A benchtop robot keeps about 3 kg of electrics in a drawer under its base. This part is the drawer's floor; 400 a year. Datum: x from the base's middle, y forward from its rear face, z up from the bench.

- Slides on two ledges: tops at z 27, inner edges at x ±250.5.
- Room: x ±260, y −1 to 564.
- Rear panel, leaning forward 1°, its inner face at y 0 where z is 27: M3 at x −237, z 19.5, behind a 1.5 mm plate; M4 at x 172, z 20.
- M4 fixings: filter (−187/−113, 100); relay (−45, 328/462); heat sink (83/147, 325/495); drive supply, from below (−200/−150, 215/365); earths (−92, 55/75).
- M3 fixings: logic supply, from below (−65, 193.5/248.5); fuses (−225, 95), (−65, 290); boards, 10 above the underside (20/95/170, 70/160/200/290).
- A fan at the rear, x 75, needs an air inlet near the front.

The drawer needs a flat floor with two edges to slide on, so one 2 mm galvanised sheet does it: laser-cut, with four long bends. Floor at z 11, walls up to the ledges, and 9 mm lips that overlap each ledge by 6.5 mm.

Across its 496 mm the floor carries 30 N of electrics and 42 N of its own weight. As a plain strip it sags 5 x 72 x 496³ / (384 x 210,000 x 371), about 1.5 mm, and nearly 8 mm are free below the lowest screw heads.

Two 12 mm tabs at the rear are bent to the panel's 1° lean. The left one stands 1.5 mm further in, for the plate between. Holes for clinch nuts and standoffs, and those in the tabs, are drilled in a jig after bending. The nuts let relay, filter and heat sink be screwed down from above.

Twenty-four slots of 4 x 40 mm at y 535 let air in, to cross the heat sink on its way to the fan. A floor that ended at y 7 all along, clear of the tabs' bends, would leave about 3,400 mm² open along the rear panel, below the fan, against the slots' 3,800, and much of the air would miss the heat sink. So the floor runs back to y 0.5 from x −229 to 164 and from x 180 to 244, which leaves 2 mm slits beside the tabs for their bends. With the slits and the ends of the walls, some 700 mm² stay open at the rear, less than a fifth of the slots' area.

The model, in CadQuery:

```python
"""Tray."""

import math
import cadquery as cq

CLEAR = {3: 3.4, 4: 4.5}
CLINCH_HOLE = {3: 4.2, 4: 5.4}
EAST = (1, 0, 0)


def grid(xs, ys):
    return [(x, y) for x in xs for y in ys]


def row(count, pitch, middle=0):
    return [middle + (k - (count - 1) / 2) * pitch for k in range(count)]


def moved(frame, points):
    return [(frame * cq.Location(cq.Vector(*p))).toTuple()[0] for p in points]


def both(v):
    return (-v, v)


BASE_D = 571
RIM_Z = 27
DRAFT = 1  # degrees
WALL = 7
LEAN_SIN, LEAN_COS = math.sin(math.radians(DRAFT)), math.cos(math.radians(DRAFT))
REAR = cq.Plane((0, -RIM_Z * LEAN_SIN / LEAN_COS, 0), EAST, (0, -LEAN_COS, LEAN_SIN))  # the drafted rear face: x across, y up, z outward
TRAY_W, TRAY_Z, TRAY_T = 496, 11, 2
PANEL_T = 1.5
WINDOW_AT = (-144.5, 53.5)
WINDOW = (185, 66)
MAINS_FIXINGS = grid(row(2, WINDOW[0], WINDOW_AT[0]), row(2, 68, WINDOW_AT[1]))
SCREEN_AT = (172, 20)
TRAY_Y, TRAY_LIP = (7, BASE_D - WALL - 1), 9  # tray and rear panel are one drawer, whose lips slide on two runners under the base's rim
TRAY_TABS, TRAY_TAB_W, TRAY_TAB_TOP = ((MAINS_FIXINGS[0], PANEL_T), (SCREEN_AT, 0)), 12, 26  # each tab's hole, and how far behind the rear panel it lies
TRAY_BACK_Y, TRAY_BACKS = 0.5, ((-229, 164), (180, 244))  # beside the tabs the floor runs back to the rear panel, so that the fan draws its air from the vents; 2 mm slits clear the tabs' bends
TRAY_VENTS, TRAY_VENT = grid(row(24, 10, 110), (535,)), (4, 40)
DRIVE_SUPPLY_AT = cq.Location((-175, 290, 0), (0, 0, 1), -90)
DRIVE_SUPPLY_FIXINGS = grid(both(75), both(25))
LOGIC_SUPPLY_AT = cq.Location((-65, 221, 0), (0, 0, 1), -90)
LOGIC_SUPPLY_FIXINGS = grid(both(27.5), (0,))
FILTER_AT, FILTER_FIXINGS = cq.Location(cq.Vector(-150, 100, 0)), grid(both(37), (0,))
FUSES_AT = [(-225, 95), (-65, 290)]  # mains, and 24 V ahead of the safety relay
TRAY_EARTHS = grid((-92,), (55, 75))
RELAY_AT, RELAY_FIXINGS = cq.Location(cq.Vector(-45, 395, 0)), grid((0,), both(67))
STANDOFF_D = 4.2
BOARD_FIXINGS = grid(row(3, 75), both(45))
IO_AT, CONTROLLER_AT = cq.Location(cq.Vector(95, 115, 0)), cq.Location(cq.Vector(95, 245, 0))
SINK_AT = cq.Location(cq.Vector(115, 410, 0))
SINK_FIXINGS = grid(both(32), both(85))
STANDOFFS = moved(IO_AT, BOARD_FIXINGS) + moved(CONTROLLER_AT, BOARD_FIXINGS)
# diameter, and places in the floor
TRAY_HOLES = [
    (CLEAR[4], moved(DRIVE_SUPPLY_AT, DRIVE_SUPPLY_FIXINGS)),
    (CLEAR[3], moved(LOGIC_SUPPLY_AT, LOGIC_SUPPLY_FIXINGS)),
    (CLINCH_HOLE[4], moved(FILTER_AT, FILTER_FIXINGS) + moved(RELAY_AT, RELAY_FIXINGS) + moved(SINK_AT, SINK_FIXINGS) + TRAY_EARTHS),
    (CLINCH_HOLE[3], FUSES_AT),
    (STANDOFF_D, STANDOFFS),
]


def outline(corners):
    """A sketch through corners (x, y), or (x, y, radius) where they are rounded."""
    points = [c[:2] for c in corners]
    sketch = cq.Sketch().polygon([*points, points[0]])
    for x, y, r in (c for c in corners if len(c) > 2):
        sketch = sketch.reset().vertices(cq.selectors.NearestToPointSelector((x, y, 0))).fillet(r)
    return sketch.reset()


def folded(corners, t):
    """The section of a bent sheet: its outer line through corners, each bent with an inner radius of t, and the metal to the left of it."""
    ways = [(cq.Vector(*b) - cq.Vector(*a)).normalized() for a, b in zip(corners, corners[1:])]
    lefts = [cq.Vector(-w.y, w.x) * t for w in ways]
    near, far = [corners[0]], [(cq.Vector(*corners[0]) + lefts[0]).toTuple()[:2]]
    for k, corner in enumerate(corners[1:-1]):
        turns_left = ways[k].cross(ways[k + 1]).z > 0
        mitre = (lefts[k] + lefts[k + 1]) * (1 / (1 + ways[k].dot(ways[k + 1])))
        near.append((*corner, 2 * t if turns_left else t))
        far.append((*(cq.Vector(*corner) + mitre).toTuple()[:2], t if turns_left else 2 * t))
    return outline([*near, corners[-1], (cq.Vector(*corners[-1]) + lefts[-1]).toTuple()[:2], *far[::-1]])


def tab_corners(behind):
    """A tray tab's outer line, as (y, z): down the slant of the rear panel, and along the floor."""
    return [*[((z - RIM_Z) * LEAN_SIN / LEAN_COS + behind / LEAN_COS, z) for z in (TRAY_TAB_TOP, TRAY_Z)], (TRAY_Y[0], TRAY_Z)]


wall, lip = TRAY_W / 2, TRAY_W / 2 + TRAY_LIP
section = folded([(-lip, RIM_Z), (-wall, RIM_Z), (-wall, TRAY_Z), (wall, TRAY_Z), (wall, RIM_Z), (lip, RIM_Z)], TRAY_T)
tray = cq.Workplane("XZ", origin=(0, TRAY_Y[0], 0)).placeSketch(section).extrude(TRAY_Y[0] - TRAY_Y[1])

for at, behind in TRAY_TABS:
    tray = tray.union(
        cq.Workplane("YZ", origin=(at[0], 0, 0))
        .placeSketch(folded(tab_corners(behind), TRAY_T))
        .extrude(TRAY_TAB_W / 2, both=True)
    )

for left, right in TRAY_BACKS:
    tray = tray.union(
        cq.Workplane("XY", origin=(left, TRAY_BACK_Y, TRAY_Z))
        .box(right - left, TRAY_Y[0] - TRAY_BACK_Y, TRAY_T, centered=False)
    )

tray = tray.cut(cq.Workplane("XY").pushPoints(TRAY_VENTS).slot2D(TRAY_VENT[1], TRAY_VENT[0], 90).extrude(RIM_Z))

for d, places in TRAY_HOLES:
    tray = tray.cut(cq.Workplane("XY").pushPoints(places).circle(d / 2).extrude(RIM_Z))

for m, (at, behind) in zip((3, 4), TRAY_TABS):
    tray = tray.cut(
        cq.Workplane(REAR).workplane(offset=-behind).pushPoints([at]).circle(CLEAR[m] / 2).extrude(-TRAY_T)
    )

result = tray
```
